- Job: one of two lugs that hold the foot of a mini dumper's tipping cylinder.
- Datum: centre of the foot pin, x forward, z up.
- The cylinder's eye is 72 mm wide and sits between the two. The pin runs in a boss of 32 mm outside diameter, one in each lug.
- Below is the chassis nose, a bent plate 4.76 mm thick. Its upper face is level, 66.6 mm under the pin. Its middle line bends at (38, -69) with a 6 mm inside radius, and then rises forward at 68.5 degrees.
- A 40 × 40 mm cross tube lies on that plate, centred at (10, -47).
- Load on each lug: 19.8 kN of thrust, swinging from 17 degrees below forward to straight down; 15 kN when the cylinder pulls.
- Mud and rain. 1,000 a year.

The thrust has to reach both the nose plate and the cross tube, so I make a flat lug that is welded to both. It is laser-cut from 7.94 mm S235, with no bends.

The lower edge follows the nose plate round its bend and 65 mm up the slope, which gives a long seam under a load that turns from forward to down. A 40.3 mm notch sits over the cross tube and locates the lug for welding. About 10 mm of plate is left between the notch and the boss hole.

The hole is 32.3 mm, so the boss drops in and is welded round. The eye round it has a 28 mm radius, which leaves 11.8 mm of wall. When the cylinder pulls, 15 kN on two such walls is 15,000 / (2 × 11.8 × 7.94) = 80 MPa. In thrust the boss presses on the plate with 78 MPa.

CAD program (CadQuery, mm):

```python
"""Cylinder lug, drawn where it stands in the machine: x forward from the drive axle, z up from the ground.
The brief's datum, the centre of the foot pin, is at TIP_FOOT (910, 293); y = 0 is the middle of the lug's thickness."""

from math import acos, atan2, cos, degrees, dist, radians, sin, tan
import cadquery as cq

PLATE = 4.76
HEAVY = 7.94
BEND = 6  # inside radius of a bend
TIP_FOOT = (910, 293)
NOSE_Z = 224
NOSE_LINE = [(815, NOSE_Z), (948, NOSE_Z), (983, 313), (953, 325)]
NOSE_TUBE_X = 920
POST = (40, 40, 3)
PIN_BOSS = (16.27, 32, 18)  # drilled 41/64 inch; they spread the tipping cylinder's thrust, close beside its eyes
TIP_RADIUS = 28


def polar(length, angle, start=(0, 0)):
    return start[0] + length * cos(radians(angle)), start[1] + length * sin(radians(angle))


def heading(a, b):
    return degrees(atan2(b[1] - a[1], b[0] - a[0]))


def tangent(a, b):
    """The ends of the line that touches two circles (x, y, radius) on their right."""
    normal = heading(a, b) - degrees(acos((a[2] - b[2]) / dist(a[:2], b[:2])))
    return polar(a[2], normal, a), polar(b[2], normal, b)


NOSE_TUBE = (NOSE_TUBE_X, NOSE_Z + (PLATE + POST[1]) / 2)

# The taut outline round the tip, with the tube notch and the boss hole
rise = heading(*NOSE_LINE[1:3])
back = (830, NOSE_Z)
front = polar(65, rise, NOSE_LINE[1])
tip = (*TIP_FOOT, TIP_RADIUS)
tip_start = tangent((*front, 0), tip)[1]
tip_end = tangent(tip, (*back, 0))[0]

lug = (
    cq.Workplane("XZ")
    .moveTo(*back)
    .lineTo(*NOSE_LINE[1])
    .lineTo(*front)
    .lineTo(*tip_start)
    .threePointArc((TIP_FOOT[0], TIP_FOOT[1] + TIP_RADIUS), tip_end)
    .close()
    .moveTo(*NOSE_TUBE)
    .rect(POST[0] + 0.3, POST[1] + 0.3)
    .moveTo(*TIP_FOOT)
    .circle((PIN_BOSS[1] + 0.3) / 2)
    .extrude(HEAVY / 2, both=True)
)

# The room inside the bent nose sheet, whose middle follows the nose line
corner = (
    NOSE_LINE[1][0] - PLATE / 2 * tan(radians(rise / 2)),
    NOSE_Z + PLATE / 2,
)
top = polar(120, rise, corner)
room = (
    cq.Workplane("XZ")
    .polyline([(NOSE_LINE[0][0], corner[1]), corner, top, (NOSE_LINE[0][0], top[1])])
    .close()
    .extrude(HEAVY, both=True)
    .edges("|Y")
    .edges(cq.selectors.NearestToPointSelector((corner[0], 0, corner[1])))
    .fillet(BEND)
)

result = lug.intersect(room)
```
